Between carousel and front deck of a sample handler, a raised corner holds the well in which the needle is washed. Design the cover of that corner.

- Datum: carousel axis, x right, y rear; heights from the bench.
- Two M4 posts, tops at 135 mm, at (240,-218) and (298,-158).
- Wash well at (282,-183): a 16 mm body hangs 50 mm down from a 21 mm flange, which lies on the cover.
- The needle's foot presses on the well with up to 4.7 N; in a collision the needle pushes down with about 65 N.
- Front: close the side down to a trim 44 mm high, flush with its face at y = -236.
- Right: close the side down to the deck, whose top is at 96.5 mm and which begins at x = 312.
- Rear left: the carousel's disc turns there, radius 309 mm.
- Wiped with 70% ethanol.
- 60 a year; no money for moulds.

Two sides need closing and the third faces a turning disc, so the cover is a triangle of 1.5 mm aluminium 5052-H32, laser cut, with two flanges bent down.

The front flange is 92 mm deep and ends 0.5 mm above the trim. The right one is 39.5 mm deep and ends 0.5 mm above the deck's level. Neither touches, so the cover sits on its posts alone. The long edge has no flange; it runs 310.9 mm from the carousel axis, 1.9 mm outside the disc's rim.

The well drops into a 16.4 mm hole, which its flange covers. The hole lies only 6 mm off the line between the two screws, so a push on the well hardly tips the cover.

In a 65 N collision the sheet bends between the screws: 65 x 54 x 29 / 83 = 1,230 N mm. The 42 mm of sheet left beside the hole has a section modulus of 16 mm³, which gives 77 MPa. This alloy yields at about 190 MPa.

CAD program (FreeCAD, mm):

```python
"""Corner cover. x and y run from the carousel's axis; z = 0 is the cover's top face, 136.5 mm above the bench."""

import math
import FreeCAD as App
import Part
from FreeCAD import Vector

UP = Vector(0, 0, 1)
DOWN = Vector(0, 0, -1)
CLEAR = {2: 2.4, 3: 3.4, 4: 4.5, 5: 5.5, 6: 6.6}  # clearance holes

FOOT_H, BASE_T, SHEET, SHORT_POST, TALL_POST = 25, 10, 1.5, 60, 100
BASE = FOOT_H + BASE_T
DECK, HIGH, BAND_TOP = BASE + SHORT_POST + SHEET, BASE + TALL_POST + SHEET, 44
SKIRT = HIGH - BAND_TOP - 0.5
FRONT = -236
DECK_X = 312
CORNER_X = 204
CORNER_POSTS = [(240, -218), (298, -158)]
WASH_PORT = (282, -183)
WASH_D = 16


def holes(places, d, depth):
    return [Part.makeCylinder(d / 2, depth, Vector(x, y, 0), DOWN) for x, y in places]


def pan(outline, drops, t=SHEET):
    """Sheet with its outer face on z = 0 and a flange of that drop folded down from each edge; the outline runs anticlockwise."""
    corners = [Vector(x, y, 0) for x, y in outline]
    along = [(b - a).normalize() for a, b in zip(corners, corners[1:] + corners[:1])]
    inset = [2 * t if drop else 0.0 for drop in drops]
    flat = [p + (along[k] * inset[k - 1] - along[k - 1] * inset[k]) * (1 / along[k - 1].cross(along[k]).z) for k, p in enumerate(corners)]
    lap = [t * math.tan(along[k - 1].getAngle(along[k]) / 2) - 0.15 if drops[k - 1] and drops[k] else 0.0 for k in range(len(drops))]
    sheet = Part.Face(Part.makePolygon(flat + flat[:1])).extrude(DOWN * t)
    flanges = []
    for k, drop in enumerate(drops):
        if drop:
            nxt = (k + 1) % len(drops)
            length = (flat[nxt] - flat[k]).Length
            out = along[k].cross(UP)

            def at(x, z):
                return flat[k] + out * x + UP * z

            c = math.sqrt(0.5)
            profile = Part.Wire([
                Part.Arc(at(0, 0), at(2 * t * c, 2 * t * (c - 1)), at(2 * t, -2 * t)).toShape(),
                Part.LineSegment(at(2 * t, -2 * t), at(2 * t, -drop)).toShape(),
                Part.LineSegment(at(2 * t, -drop), at(t, -drop)).toShape(),
                Part.LineSegment(at(t, -drop), at(t, -2 * t)).toShape(),
                Part.Arc(at(t, -2 * t), at(t * c, t * (c - 2)), at(0, -t)).toShape(),
                Part.LineSegment(at(0, -t), at(0, 0)).toShape(),
            ])
            flanges.append(Part.Face(profile).extrude(along[k] * length))

            top = -2 * t - 0.5
            end = [at(t, -drop), at(2 * t, -drop), at(2 * t, top), at(t, top), at(t, -drop)]
            end = [p - along[k] * lap[k] for p in end]
            flanges.append(Part.Face(Part.makePolygon(end)).extrude(along[k] * (lap[k] + length + lap[nxt])))
    return sheet.multiFuse(flanges).removeSplitter()


outline = [(CORNER_X, FRONT), (DECK_X - 1, FRONT), (DECK_X - 1, -127)]
drops = [SKIRT, HIGH - DECK - 0.5, 0]
posts = CORNER_POSTS
ports = [WASH_PORT]
port_d = WASH_D + 0.4

part = pan(outline, drops)
part = part.cut(holes(posts, CLEAR[4], SHEET) + holes(ports, port_d, SHEET))

result = part
Part.show(result)
```
